Three loose steel rings that hold small dies in the grinder's chuck need a home in the machine. They are 70, 80 and 115 mm across, each 24 mm high, and weigh 2.1 kg together. Give them a place on the inside of the cabinet's right wall, behind the front door, where the operator can see and grab them.

The wall is 2 mm painted steel sheet. From the cabinet's front it is free from 60 to 470 mm. The coolant tank's lid is 370 mm above the hall floor, so put the rings' place at 470 mm. A drain hose hangs 159 mm from the wall; stay within 150 mm. The door's opening ends 56 mm short of the wall, so the rings are lifted and drawn sideways before they come out.

They are put back wet with coolant, and the machine shakes a little. One per machine, 180 a year.

A shallow channel is enough: 2 mm DC01, laser-cut, with four bends, welded to the wall by one rim and painted with the cabinet.

It is 130 mm wide. Between the bends that leaves 122 mm of flat floor, so the 115 mm ring lies flat, and the channel ends 20 mm inside the room limit. The length is 310 mm. A tab at each end takes 4 mm with its bend, so 310 - 2 × 4 = 302 mm of the floor is flat. The rings take 70 + 80 + 115 = 265 mm in a row, and 37 mm remains for the gaps between them and at the ends.

Both rims are 20 mm high. The inner one keeps the rings from creeping off sideways, yet they stand 2 + 24 - 20 = 6 mm above it, so they can be gripped. The outer rim gives the weld its height. With fully open ends, nothing would stop a ring that creeps lengthways, and it would fall off. So each end has a tab 80 mm wide and 12 mm high, bent up from the middle of the floor within the 310 mm. It stands 10 mm above the floor. Even the 70 mm ring meets it when it lies against a rim, as its middle is then only (122 - 70) / 2 = 26 mm off the channel's, and the tab reaches 40 mm. A slot 2 mm wide and 5 mm long on each side of the tab frees its bend. Coolant runs out beside the tabs, where (122 - 80) / 2 = 21 mm of the floor's end is open on each side.

The rings' 21 N act 65 mm from the wall. In the 310 x 2 mm floor that is 21 × 65 / 207 = 7 MPa.

CAD program (OpenSCAD, mm):

```openscad
// Holder ledge, from the middle of its underside: x runs across it, y along the wall and z up.

$fn = 96;

SKIN = 2; // painted sheet; every bend's inner radius is one thickness
LEDGE_W = 130;
LEDGE_L = 310;
LEDGE_RIM = 20;
TAB_W = 80; // the tab at each end keeps the rings from creeping off lengthways
TAB_H = 12;
RELIEF_W = 2; // slots beside each tab, to 1 mm past its bend
RELIEF_L = 5;
eps = 0.01;

// Upright rectangle, centred on x = 0, with its two bottom corners rounded.
module round_bottom(width, height, radius) {
    hull() {
        for (x = [-1, 1] * (width / 2 - radius))
            translate([x, radius]) circle(r = radius);
        translate([-width / 2, radius]) square([width, height - radius]);
    }
}

// Section of a sheet bent to a U, with its outer bottom face on y = 0.
module channel(width, rim, thickness) {
    difference() {
        round_bottom(width, rim, 2 * thickness);
        translate([0, thickness])
            round_bottom(width - 2 * thickness, rim - thickness + eps, thickness);
    }
}

// The floor's middle strip, with a tab bent up at each end.
rotate([90, 0, 90])
    linear_extrude(height = TAB_W, center = true)
        channel(LEDGE_L, TAB_H, SKIN);

// Floor and rims, cut out at the ends for the tabs and their slots.
difference() {
    rotate([90, 0, 0])
        linear_extrude(height = LEDGE_L, center = true)
            channel(LEDGE_W, LEDGE_RIM, SKIN);
    for (y = [-1, 1] * (LEDGE_L / 2))
        translate([0, y, 0])
            cube([TAB_W + 2 * RELIEF_W, 2 * RELIEF_L, 3 * SKIN], center = true);
}
```
